- Fixed axle at the end of a tracked robot's swing arm. It ties the arm's two plates together and carries a wheel outside each.
- Datum: the axle's middle; everything is alike on both sides.
- Arm plates: 6 mm thick, inner faces at 31 mm. Each has a 16.3 mm round hole with a flat 6.45 mm from its centre.
- Outside each plate, from 37 to 74 mm: a spacer ring, two bearings of 12 mm bore with a spacer between them, and a washer. This stack has to be clamped endways.
- Load: 1.4 kN at full bump, which may all land on one wheel, 60 mm from the middle.
- The robot's hull wall is 92.5 mm from the middle.
- Mud and salt water; 1,200 a year.

The worst section is the 12 mm journal where it leaves the plate. With everything on one wheel, 1.4 kN x 23.8 mm over 168 mm³ gives about 200 MPa. Soft stainless would be near its yield there, so I take 42CrMo4, bought quenched and tempered, and zinc-plate it against salt.

It is turned from bar. A 20 mm body, 62 mm long, spaces the plates. A 16 mm spigot enters each plate and stops 0.8 mm short of its outer face, so the nut's force clamps the plate against the body's shoulder. A flat milled on each spigot, 6.3 mm from the centre, keeps the axle from turning while the nuts are run on.

The journals are 11.96 mm, which leaves a slip fit in the bearings after plating. Their ends are threaded for M12 lock nuts. These end at 88.4 mm and the axle at 89.5, 3 mm from the hull.

The part in FreeCAD (millimetres):

```python
"""Road axle."""

import FreeCAD as App
import Part
from FreeCAD import Vector

LEAD_IN = 0.5  # chamfer on shaft ends and bores
AXLE_D = 12
JOURNAL_D = AXLE_D - 0.04  # a slip fit after plating
AXLE_BODY_D = 20
AXLE_SPIGOT_D, AXLE_FLAT = 16, 6.3  # a flatted spigot lies in a D-hole of each plate, so the axle stands still while its nuts are run on
AXLE_SHORT = 89.5
SPIGOT_SHORT = 0.8
ARM_IN, ARM_T = 31, 6


def spun(section):
    """Round piece from its half section (r, z)."""
    points = [Vector(r, 0, z) for r, z in section]
    face = Part.Face(Part.makePolygon(points + points[:1]))
    return face.revolve(Vector(0, 0, 0), Vector(0, 0, 1), 360)


# Along z, from the middle to one end, with a spigot in the plate. Both ends are threaded M12.
spigot_end = ARM_IN + ARM_T - SPIGOT_SHORT
half = [
    (AXLE_BODY_D / 2, ARM_IN),
    (AXLE_SPIGOT_D / 2, ARM_IN),
    (AXLE_SPIGOT_D / 2, spigot_end - LEAD_IN),
    (AXLE_SPIGOT_D / 2 - LEAD_IN, spigot_end),
    (JOURNAL_D / 2, spigot_end),
    (JOURNAL_D / 2, AXLE_SHORT - LEAD_IN),
    (JOURNAL_D / 2 - LEAD_IN, AXLE_SHORT),
    (0, AXLE_SHORT),
]
axle = spun([(r, -z) for r, z in half[::-1]] + half)

for start, end in ((-spigot_end, -ARM_IN), (ARM_IN, spigot_end)):
    axle = axle.cut(Part.makeBox(AXLE_SPIGOT_D, AXLE_SPIGOT_D, end - start,
                                 Vector(AXLE_FLAT, -AXLE_SPIGOT_D / 2, start)))

result = axle.removeSplitter()
Part.show(result)
```
